Two such blades make a propeller 820 mm across that turns clockwise, seen from above, under a spraying drone's load: 51 N of lift per blade at 3,400 rpm in a hover and 86 N at 4,300 rpm for seconds. Each blade pivots on a fixed vertical bush of 8 mm diameter, 40 mm from the rotor's axis, between plastic washers 16 mm across that leave 8 mm of height for it. A wave spring above them presses with 85 N, so that the blade stays where it is put. It must swing more than 90° each way for packing; the heads of the hub's screws come within 28 mm of the bush's axis. Sun, farm chemicals and stray stalks are normal, and 1,600 are needed yearly.

A twisted, tapering shape at 1,600 a year pays for an injection mould. I choose nylon with 30% glass, stiff enough for a thin blade and tough against stalks.

The blade weighs about 69 g with its centre 185 mm out, so at 4,300 rpm it pulls with 0.069 × 0.185 × 450² = 2.6 kN. Where the shank is grooved, some 130 mm² remain, about 20 MPa from the pull alone.

The root is a disc 30 mm across and 8 mm thick, which swings clear of the screw heads, with an 8.2 mm hole for the bush. Ring grooves from both faces leave a 4.2 mm web, and three narrow grooves run under the shank, so that thick places cool evenly.

The blade is widest, 65 mm seen from above, at 135 mm radius. Pitch falls from 19° there to 7° at the tip, because the tip moves faster. Thickness falls from 7.2 to 1.6 mm, and edges stay 0.8 mm blunt so that they fill and survive handling.

The model, in CadQuery:

```python
"""Blade CW. It runs along +x from the bush's axis, with z up and z = 0 at half the root's height; the radii in BLADE_ROWS count from the rotor's axis."""

import math
import cadquery as cq

PIVOT_R, ROOT_D, ROOT_T, ROOT_WEB, ROOT_BLEND = 40, 30, 8, 4.2, 2.5
BLADE_ROWS = [
    (46, 13, -13, 0, 7.2), (60, 16, -16, 4, 6.4), (80, 18, -25, 14, 4.5), (105, 21, -37, 19, 4.3), (135, 23, -42, 19, 4.3),
    (190, 22, -38, 15, 4.1), (250, 20, -32, 12, 3.7), (320, 17, -24, 10, 3), (380, 13, -16, 8, 2.2), (410, 6, -12, 7, 1.6),
]
BLADE_EDGE = 0.8
SHANK_CORES, SHANK_CORE_X, SHANK_CORE = [(8.4, 1.5), (2.9, 0.8), (-2.6, 0)], 26, (26, 1.4)  # y and top of three grooves under the thick shank
BUSH_D = 8
SIDES = (1, -1)


def tan(angle):
    return math.tan(math.radians(angle))


def aerofoil(radius, lead, trail, pitch, thick, hand):
    """A cambered blade section with blunt edges."""
    shares = ((0, 0), (0.08, 0.55), (0.3, 1), (0.65, 0.68), (1, 0))
    side = lambda sign, rise: [(hand * (y := lead + (trail - lead) * t), y * tan(pitch) + sign * (BLADE_EDGE / 2 + rise * f * (thick - BLADE_EDGE))) for t, f in shares]
    camber = 0.5 + 0.35 * min((radius - BLADE_ROWS[0][0]) / 50, 1)
    back, face = side(1, camber), side(-1, 1 - camber)
    return (
        cq.Workplane("YZ", origin=(radius - PIVOT_R, 0, 0))
        .spline(back)
        .lineTo(*face[-1])
        .spline(face[::-1])
        .close()
        .val()
    )


hand = -1

blade = cq.Solid.makeLoft([aerofoil(*row, hand) for row in BLADE_ROWS])
r, t = ROOT_D / 2, ROOT_T / 2
root = (
    cq.Workplane("XZ")
    .polyline([(0, -t), (0.2 - r, -t), (-r, 0), (0.2 - r, t), (0, t)])
    .close()
    .revolve(360, (0, 0), (0, 1))
    .faces("|Z")
    .edges()
    .fillet(ROOT_BLEND)
)
part = cq.Workplane(obj=blade).union(root)

for s in SIDES:  # the root is cored from both sides
    part = part.cut(
        cq.Workplane("XZ")
        .polyline([(7.5, s * t), (8, s * ROOT_WEB / 2), (10.5, s * ROOT_WEB / 2), (11, s * t)])
        .close()
        .revolve(360, (0, 0), (0, 1))
    )

for y, z in SHANK_CORES:
    part = part.cut(
        cq.Workplane("YX", origin=(SHANK_CORE_X, hand * y, z))
        .slot2D(*SHANK_CORE, 90)
        .extrude(ROOT_T, taper=-1.5)
    )

part = part.cut(cq.Workplane("XY").circle(BUSH_D / 2 + 0.1).extrude(ROOT_T, both=True))

result = part
```
